Four of these hold a loaded spray drone off the ground. Each leans 22.5° outward toward its foot. Distances run up the part's axis from the skid's centre line.

- Foot fitting: 20 mm bore, seat at 11.5 mm.
- A cross tie holds the left and right sides together at 157 mm, through a 20 mm clamp.
- The tank's clamp, also 20 mm, has an M4 bolt at 265.8 mm.
- Body socket: 20.1 mm bore, closed at 511.9 mm, with an M4 bolt at 488.9 mm. Both bolts run fore and aft.

In a 5 g landing 459 N pushes up at the skid, 60 mm outboard of the tie's level. Spares should be cheap, and damage easy to see. 400 a year, outdoors, with chemical splash.

Start with the landing: 459 N × 60 mm gives 27.5 N m at the cross tie. A 20 mm tube with a 1 mm wall has a section modulus of 270 mm³, so the stress is 102 MPa. 6061-T6 yields at about 240 MPa, and a harder knock leaves a visible bend.

The tube is sawn to 500.4 mm, so that it seats at both ends. The skid's push and the body's weight then pass through the tube's ends, and only the tank's share goes through its clamp and bolt.

Two 4.5 mm holes pass through both walls, 254.3 and 477.4 mm from the lower end. They run fore and aft, so they lie where sideways bending causes no stress. With no bends or welds, a spare is a cut, two drillings and a coat of anodising.

The model, in CadQuery:

```python
"""Leg, along x from its lower end, which lies 11.5 mm up the axis from the skid's centre line; y runs fore and aft."""

import math
import cadquery as cq

ARM_Z = 528
TUBE_WALL = 1
CLEAR = {2: 2.4, 3: 3.4, 4: 4.5, 5: 5.5, 6: 6.6}  # ISO 273 medium clearance holes
PLATE_T, SEAT_H = 3, 23
LOWER_Z = ARM_Z - SEAT_H - PLATE_T
FOAM_D = 36
LEG_LEAN = 22.5
LEG_D = 20
SKID_Z = FOAM_D / 2
TANK_CLAMP_Z = 270
TEE_SEAT = 11.5
LEG_TOP, LEG_BOLT = -12, -35
CLAMP_SCREWS = (14.5, 7)


def up_leg(z):
    """How far along a leg that height lies, from the skid."""
    return (z - SKID_Z) / math.cos(math.radians(LEG_LEAN))


LEG_LEN = up_leg(LOWER_Z) + LEG_TOP - TEE_SEAT
HOLES = [(x, 0) for x in (LEG_LEN + LEG_BOLT - LEG_TOP, up_leg(TANK_CLAMP_Z) - CLAMP_SCREWS[1] - TEE_SEAT)]

drills = cq.Workplane("XZ").pushPoints(HOLES).circle(CLEAR[4] / 2).extrude(LEG_D, both=True)

result = (
    cq.Workplane("YZ")
    .circle(LEG_D / 2)
    .circle(LEG_D / 2 - TUBE_WALL)
    .extrude(LEG_LEN)
    .cut(drills)
)
```
